This shaft turns a rotary table's worm wheel by hand crank. Distances run from the worm's middle toward the crank.

- Wheel: bronze, 120 teeth, normal module 3, 20 degrees pressure angle, right-hand at 4.4 degrees, pitch radius 180.5 mm, axis 200 mm away. Three degrees a turn; no running back at friction 0.1.
- Tooth force: 1.7 kN, both ways.
- Bushes: 24 mm bore, −81 to −66 and 226 to 259 mm.
- Sleeve: 46 mm bore to 70 mm, then 25 mm. The shaft enters from the negative end. A 3 mm thrust washer lies against the step.
- Lock collar: M22 × 1.5, 259 to 278 mm, sets end play.
- Index head: 18 mm bush, 281 to 309 mm.
- Crank: 315 to 328 mm, slides on a 12.1 mm slot; 12 mm washer and M12 nut clamp it.
- Hand oiled. 120 a year.

Three degrees a turn on 120 teeth calls for one start. The centre distance leaves 200 − 180.5 = 19.5 mm for the worm's pitch radius. Its lead angle is then 4.4 degrees, below the 5.7 degree friction angle, so the wheel can't drive it.

I turn worm and shaft in one piece from 31CrMoV9. Nitriding hardens the flanks against the bronze, and the journals are ground to 23.96 mm.

The 45 mm worm passes through the 46 mm chamber. Beyond it the seats step down, 24, 22, 18 and 12 mm, so the shaft slides in from one end and the collar, index head and crank go on from the other. The necks beside the worm are 31 mm, just under its 31.5 mm root, which lets the thread tool run out.

A shoulder at 67 mm pushes on the washer; the collar's thread takes thrust the other way. The 12 mm flats stop 1 mm short of the crank's outer face, so the nut grips the crank and not the shaft.

The part in build123d (millimetres):

```python
"""Worm shaft."""

from math import asin, cos, degrees, pi, radians, sqrt, tan
from typing import NamedTuple
from build123d import *

PLAY = 0.04


class Gearing(NamedTuple):
    """A right-hand worm and its wheel: normal module, 20 degrees pressure angle; throat is the depth of the rim's hollow, if it has one."""
    module: float
    starts: int
    teeth: int
    worm_d: float
    worm_length: float
    width: float
    backlash: float
    throat: float = 0.6
    helix = property(lambda g: degrees(asin(g.starts * g.module / g.worm_d)))
    pitch = property(lambda g: pi * g.module / cos(radians(g.helix)))
    lead = property(lambda g: g.starts * g.pitch)
    radius = property(lambda g: g.teeth * g.pitch / (2 * pi))
    rim = property(lambda g: g.radius + g.module + g.throat)
    centres = property(lambda g: g.radius + g.worm_d / 2)
    worm_tip_d = property(lambda g: g.worm_d + 2 * g.module)
    worm_root_d = property(lambda g: g.worm_d - 2.5 * g.module)

    def root(g, z):
        """Radius of the wheel's root, z from its middle."""
        return g.centres - sqrt((g.worm_d / 2 + 1.25 * g.module) ** 2 - z ** 2)


def stepped(z, *steps, edge=0.5):
    """A turned outside as (r, z), from z through steps of (diameter, end); corners that face an end are chamfered."""
    points = []
    for k, (d, end) in enumerate(steps):
        r = d / 2
        points += [(r - edge, z), (r, z + edge)] if all(d > s[0] for s in steps[:k]) else [(r, z)]
        points += [(r, end - edge), (r - edge, end)] if all(d > s[0] for s in steps[k + 1:]) else [(r, end)]
        z = end
    return points


TURN = Gearing(module=3, starts=1, teeth=120, worm_d=39, worm_length=56, width=30, backlash=0.1, throat=0)
SLEEVE_TAIL = -81
SLEEVE_END = 256
WINDOW = 66
JOURNAL = 24
THRUST_T = 3
CHAMBER_END = WINDOW + 4
LOCK_THREAD_D = 22
LOCK_END = 278
NOSE_D = 18
FLATS = 12
CRANK_Y = 315
CRANK_T = 13
SHAFT_END = 360
CRANK_FACE = CRANK_Y + CRANK_T
WORM_SHAFT = stepped(SLEEVE_TAIL + 1, (JOURNAL - PLAY, 1 - WINDOW), (31, -TURN.worm_length / 2), (TURN.worm_tip_d, TURN.worm_length / 2),
                     (31, CHAMBER_END - THRUST_T), (JOURNAL - PLAY, SLEEVE_END), (19.5, SLEEVE_END + 3),
                     (LOCK_THREAD_D, LOCK_END), (NOSE_D - PLAY, CRANK_FACE - 1), (9.4, CRANK_FACE + 2), (12, SHAFT_END))
PLUNGER_ANGLE = 283


def turn(outside, bore=None):
    """Revolves an outside and its bore about z."""
    inner = bore or [(0, outside[0][1]), (0, outside[-1][1])]
    with BuildSketch(Plane.XZ, mode=Mode.PRIVATE) as section:
        Polygon(*outside, *inner[::-1], align=None)
    revolve(section.sketch, Axis.Z)


def cut_worm(g):
    """Cuts the thread of a gearing's worm, with a groove on +x at z = 0."""
    corners = [(r, g.pitch / 4 + (r - g.worm_d / 2) * tan(radians(20))) for r in (g.worm_root_d / 2, g.worm_tip_d / 2 + 0.5)]
    with BuildPart(mode=Mode.PRIVATE) as groove:
        with BuildLine():
            Helix(g.lead, g.lead, g.worm_d / 2)
        with BuildSketch(Plane.XZ):
            Polygon(*[(r, -z) for r, z in corners], *corners[::-1], align=None)
        sweep(is_frenet=True)
    turns = int(g.worm_length / 2 / g.pitch) + 1
    for k in range(-turns - g.starts, turns + 1):
        add(Pos(Z=k * g.pitch) * groove.part, mode=Mode.SUBTRACT)


with BuildPart() as shaft:
    turn(WORM_SHAFT)
    cut_worm(TURN)
    with BuildSketch(Plane.XY.offset(CRANK_Y)):  # flats for the crank
        Circle(NOSE_D)
        Rectangle(3 * NOSE_D, FLATS, rotation=PLUNGER_ANGLE, mode=Mode.SUBTRACT)
    extrude(amount=CRANK_T, mode=Mode.SUBTRACT)

result = shaft.part
```
